This part carries a wheel drive's motor on one face and its gearbox on the other, and hangs the drive on a bracket. Datum: output axis, motor face; y up, in mm.

- Motor at y -26: pilot 36 x 3, four M5 on a 66 circle at 45 degrees, pinion 13.3 across; the motor's own shaft seal keeps the grease out of it.
- Gearbox side: 12 x 28 x 8 bearings at y 0 and -60; gears run 18 from the motor face.
- Gear case: radius 66 about the axis, 41 about y -56. M5 at (±39, -53), (±60.5, 0), (±30, 52.5); 4 mm dowels at (55, -26), (-50, 34).
- Bracket, motor side: M8 at x ±64, y 16 and 76; 4 mm dowels at (±66, 46).
- Floor overhead at y 103.

The wheel carries 750 N, 92 from the motor face, threefold at sills; 40 N m peak. Grease inside, splashes outside. 400 a year.

Gear centres and bearing alignment start from this piece, so I mill it from 6061-T6 plate, with both bearing seats, dowel holes, pinion hole and motor screws in one set-up. The pilot, which centres the motor, lies on the other face: it is bored in a second set-up, clocked on the pinion hole to 0.02 mm.

Thickness is settled where the output bearing's seat and the motor's pilot overlap. The seat and its relief go 9.15 mm deep from one side, the pilot 3.5 mm from the other. At 16 mm, 3.35 mm of floor remains.

The motor's screws go in from the gearbox side. The gears pass 2 mm over the face, so the heads sink into 6 mm counterbores. A 16 mm hole lets the pinion through.

The lower outline follows the case. Above, it widens to 148 mm for four M8 threads and two dowels, which take the wheel's moment over a 128 x 60 mm pattern. The top, at y 90, stays 13 mm under the floor.

CAD program (CadQuery, mm):

```python
"""Gear plate. It carries the motor and the inner bearings, and is bolted to the bracket."""

from math import sqrt
import cadquery as cq

SIDES = (-1, 1)  # left, right
CLEAR = {3: 3.4, 4: 4.5, 5: 5.5, 6: 6.6, 8: 9, 10: 11}  # ISO 273 clearance holes
LEAD = 0.5  # lead-in chamfers
STAGE_1, STAGE_2 = (0.8, 14, 71), (1.25, 14, 82)  # module, pinion and wheel teeth
COUNTER_Y = -STAGE_2[0] * (STAGE_2[1] + STAGE_2[2]) / 2
MOTOR_Y = COUNTER_Y + STAGE_1[0] * (STAGE_1[1] + STAGE_1[2]) / 2
GEAR_PLATE_T, GEAR_PLATE_W, GEAR_PLATE_TOP, GEAR_PLATE_LOW, GEAR_PLATE_R = 16, 148, 90, 2, 8
CASE_R, LOBE_R, LOBE_Y = 66, 41, -56
CASE_SCREWS = [(s * x, y) for s in SIDES for x, y in ((39, -53), (60.5, 0), (30, 52.5))]
DOWELS = [(55, -26), (-50, 34)]
DOWEL_D = 4
MOUNT_SCREWS = [(s * 64, y) for s in SIDES for y in (16, 76)]
MOUNT_DOWELS = [(s * 66, 46) for s in SIDES]
SMALL_BEARING = (12, 28, 8)
END_PLAY, RELIEF_D, RELIEF_DEEP = 0.3, 22, 1
MOTOR_PILOT = (36, 3)
MOTOR_PCD = 66
PINION_HOLE = 16
MOTOR_CBORE, MOTOR_CBORE_DEEP = 9.5, 6


def case_outline():
    """A pear: round about the axle, with a lobe about the countershaft."""
    s = (CASE_R - LOBE_R) / -LOBE_Y
    c = sqrt(1 - s * s)
    high, low = (CASE_R * c, -CASE_R * s), (LOBE_R * c, LOBE_Y - LOBE_R * s)
    return (
        cq.Workplane("XY")
        .moveTo(*high)
        .threePointArc((0, CASE_R), (-high[0], high[1]))
        .lineTo(-low[0], low[1])
        .threePointArc((0, LOBE_Y - LOBE_R), low)
        .close()
    )


def gear_plate_blank(t):
    w = GEAR_PLATE_W / 2
    upper = (
        cq.Workplane("XY")
        .polyline([(-w, GEAR_PLATE_LOW + 4), (-CASE_R + 10, -20), (CASE_R - 10, -20), (w, GEAR_PLATE_LOW + 4), (w, GEAR_PLATE_TOP), (-w, GEAR_PLATE_TOP)])
        .close()
        .extrude(t)
        .edges("|Z")
        .edges("<X or >X")
        .fillet(GEAR_PLATE_R)
    )
    # the inner corners where the upper part meets the round case
    return (
        case_outline()
        .extrude(t)
        .union(upper)
        .edges("|Z")
        .filter(lambda e: -10 < e.Center().y < 0)
        .fillet(2 * GEAR_PLATE_R)
    )


def bearing_pocket(bearing, y, z, way):
    """A seat that starts at z, with a lead-in and a relief under the inner ring."""
    r, floor = bearing[1] / 2, z + way * (bearing[2] + END_PLAY / 2)
    return (
        cq.Workplane("XZ", origin=(0, y, 0))
        .polyline([(0, z), (r + LEAD, z), (r, z + way * LEAD), (r, floor), (RELIEF_D / 2, floor), (RELIEF_D / 2, floor + way * RELIEF_DEEP), (0, floor + way * RELIEF_DEEP)])
        .close()
        .revolve(360, (0, 0), (0, 1))
    )


def round_holes(points, diameter, depth):
    return cq.Workplane("XY").pushPoints(points).circle(diameter / 2).extrude(depth)


t = GEAR_PLATE_T
plate = gear_plate_blank(t)
for y in (0, COUNTER_Y):
    plate = plate.cut(bearing_pocket(SMALL_BEARING, y, t, -1))
plate = plate.cut(round_holes([(0, MOTOR_Y)], MOTOR_PILOT[0], MOTOR_PILOT[1] + LEAD))
for points, diameter in (([(0, MOTOR_Y)], PINION_HOLE), (CASE_SCREWS, 5), (MOUNT_SCREWS, 8), (DOWELS + MOUNT_DOWELS, DOWEL_D)):
    plate = plate.cut(round_holes(points, diameter, t))
plate = (
    plate.faces(">Z")
    .workplane(origin=(0, MOTOR_Y, t))
    .polarArray(MOTOR_PCD / 2, 45, 360, 4)
    .cboreHole(CLEAR[5], MOTOR_CBORE, MOTOR_CBORE_DEEP)
)

result = plate
```
